- Closes the rear of a control box, 256 x 210 mm outside, and carries its electronics.
- The four box walls have M3 nuts 7.5 mm inside the outer edges, three to a wall, 88 mm apart and centred.
- Power supply: 97 x 159 mm, M3 threads on 77 x 117 mm. Screws may enter it by 2 mm at most.
- Two motor drivers: 33 x 96 mm, M4, 88 mm apart.
- Heater relay: 45 x 60 mm, M4, 47.6 mm apart. It switches 4.5 A and sheds about 5 W into its seat.
- Power relay: 44 x 22 mm, M3, 38 mm apart.
- Controller board: 110 x 70 mm, M3 on 100 x 60 mm, needing at least 5 mm of air below.
- All units are fitted from the front, and weigh about 1.1 kg. The panel must be earthed.

A flat sheet does everything here, since the folded walls stiffen its edges. I take 3 mm 5052: it spreads the heater relay's 5 W, and is soft enough for pressed-in nuts. The thickness also suits the power supply, because an M3 x 5 screw from behind then enters it by exactly 2 mm.

The supply fills the left half. Drivers and both relays stand at the upper right, with the controller board below them, so its leads stay short.

Units fitted from the front need threads in the panel. Holes of 5.4 mm take M4 clinch nuts, and 4.2 mm ones take M3 nuts and the board's 10 mm standoffs, which start at the panel's rear face and leave 7 mm of air. Twelve 3.4 mm holes round the edge meet the walls' nuts.

The outline and most holes are laser cut; those for nuts and standoffs are drilled to size, because pressed parts need a close hole. An M4 x 20 earth stud, which the program leaves out, is welded to the front face before powder coating, 98 mm left of the panel's middle and 81 mm below it.

The part in FreeCAD (millimetres):

```python
"""Back panel, lying on its rear face: the origin is the middle of that face; seen from the front, x points right and y up."""

import FreeCAD as App
import Part
from FreeCAD import Vector

UP = Vector(0, 0, 1)
CLEARANCE = {2.5: 2.9, 3: 3.4, 4: 4.5, 5: 5.5, 6: 6.6}
CLINCH_HOLE = {3: 4.2, 4: 5.4}


def grid(xs, ys, zs):
    return [(x, y, z) for x in xs for y in ys for z in zs]


def pair(half, middle=0):
    return middle - half, middle + half


def row(count, pitch, middle=0):
    return [middle + (k - (count - 1) / 2) * pitch for k in range(count)]


BOX_W, BOX_H, PANEL_T = 256, 210, 3
WALL_SCREWS, WALL_INSET = row(3, 88), 7.5
PANEL_SCREWS = grid(WALL_SCREWS, pair(BOX_H / 2 - WALL_INSET), (0,)) + grid(pair(BOX_W / 2 - WALL_INSET), WALL_SCREWS, (0,))
SUPPLY_AT, SUPPLY_SCREWS = (-56, 8), grid(pair(38.5), pair(58.5), (0,))
DRIVER_AT, DRIVER_SCREWS = {"X": (95, 39), "Z": (60, 39)}, grid((0,), pair(44), (0,))
SSR_AT, SSR_SCREWS = (18, 57), grid((0,), pair(23.8), (0,))
RELAY_AT, RELAY_SCREWS = (18, 5), grid(pair(19), (0,), (0,))
BOARD_AT = (55, -52)
BOARD_SCREWS = grid(pair(50), pair(30), (0,))


def moved(points, x=0, y=0, z=0):
    return [(p[0] + x, p[1] + y, p[2] + z) for p in points]


BACK_HOLES = {
    "wall screws": (CLEARANCE[3], PANEL_SCREWS),
    "supply screws": (CLEARANCE[3], moved(SUPPLY_SCREWS, *SUPPLY_AT)),
    "standoffs": (CLINCH_HOLE[3], moved(BOARD_SCREWS, *BOARD_AT)),
    "nuts for drivers and heater relay": (CLINCH_HOLE[4], [p for at in DRIVER_AT.values() for p in moved(DRIVER_SCREWS, *at)] + moved(SSR_SCREWS, *SSR_AT)),
    "nuts for the power relay": (CLINCH_HOLE[3], moved(RELAY_SCREWS, *RELAY_AT))}


def make_back_panel():
    panel = Part.makeBox(BOX_W, BOX_H, PANEL_T, Vector(-BOX_W / 2, -BOX_H / 2, 0))
    drills = [Part.makeCylinder(d / 2, PANEL_T, Vector(*p), UP) for d, at in BACK_HOLES.values() for p in at]
    return panel.cut(drills)


result = make_back_panel()
Part.show(result)
```
